At the outer end of a tail control surface, a rib has to hold two thin half shells apart and carry the last hinge bearing. Seen from the hinge axis, the shells' inside has a round nose of 10.5 radius and straight sides that would meet 95.6 mm behind. The bearing is a flanged plastic bush of 5.5 diameter with a 5.25 mm shank, pressed in on the axis, and a 4 mm wire runs through it. The surface turns ±25°. About 20 N of its air load reaches this hinge at 160 km/h. The need is 20 a year.

The load is small, so what matters is a good glue edge to both shells and a seat for the bush. Laser-cut birch plywood, 6 mm thick, gives both: the whole 5.25 mm shank is held in the wood.

The outline follows the shells' inside with 0.1 mm for glue, so the nose has a radius of 10.4 mm. The bush hole is 5.5 mm, on the centre of that nose. The bush comes slightly oversize, by about 0.04 mm, and holds by its press fit. A laser's cut in plywood strays by about 0.1 mm, so the hole is cut at 5.2 mm and reamed to 5.5 mm.

Run to the end, the rib would finish in a sliver that chars under the laser and breaks in handling. It stops 18 mm short of the point where its sides would meet, about 77 mm behind the axis, where it is still 4 mm high.

CAD program (FreeCAD, mm):

```python
"""Ruddervator rib. At the tip."""

import math

import FreeCAD as App
import Part
from FreeCAD import Vector

GLUE = 0.1
PLY = 6
CONTROL_WALL = 1.5
BLUNT = 1
BUSH_OD = 5.5
TAIL_PANEL = 790
TAIL_R = 12
TAIL_AFT = (120, 100)  # chord behind the hinge at the root and at the tip
TAIL_HINGES = [8, 405, 785]


def sin(angle):
    return math.sin(math.radians(angle))


def cos(angle):
    return math.cos(math.radians(angle))


def spaced(first, last, count):
    return [first + (last - first) * k / (count - 1) for k in range(count)]


def aft_chord(y):
    root, tip = TAIL_AFT
    return root + (tip - root) * y / TAIL_PANEL


def control_side(y, inset=0):
    """Half a control surface: its round nose as three points, and the point where its sides would meet."""
    radius, chord = TAIL_R, aft_chord(y)
    wedge = math.degrees(math.asin((radius - BLUNT) / chord))
    nose = [Vector((radius - inset) * cos(a), y, (radius - inset) * sin(a)) for a in spaced(180, 90 - wedge, 3)]
    return nose, Vector((radius - inset) / sin(wedge), y, 0)


def flat(points):
    return [Vector(p.x, -PLY / 2, p.z) for p in points]


y = TAIL_HINGES[2]

nose, edge = control_side(y, CONTROL_WALL + GLUE)
nose, edge = flat(nose), flat([edge])[0]
length = edge.x - 18

top = nose[2]
end = top + (edge - top) * ((length - top.x) / (edge.x - top.x))
low_top = Vector(top.x, top.y, -top.z)
low_end = Vector(end.x, end.y, -end.z)

arc = Part.Arc(top, nose[0], low_top).toShape()
sides = Part.makePolygon([low_top, low_end, end, top])
profile = Part.Face(Part.Wire([arc] + sides.Edges))
rib = profile.extrude(Vector(0, PLY, 0))

bush = Part.makeCylinder(BUSH_OD / 2, PLY + 2, Vector(0, -PLY / 2 - 1, 0), Vector(0, 1, 0))
result = rib.cut(bush)
Part.show(result)
```
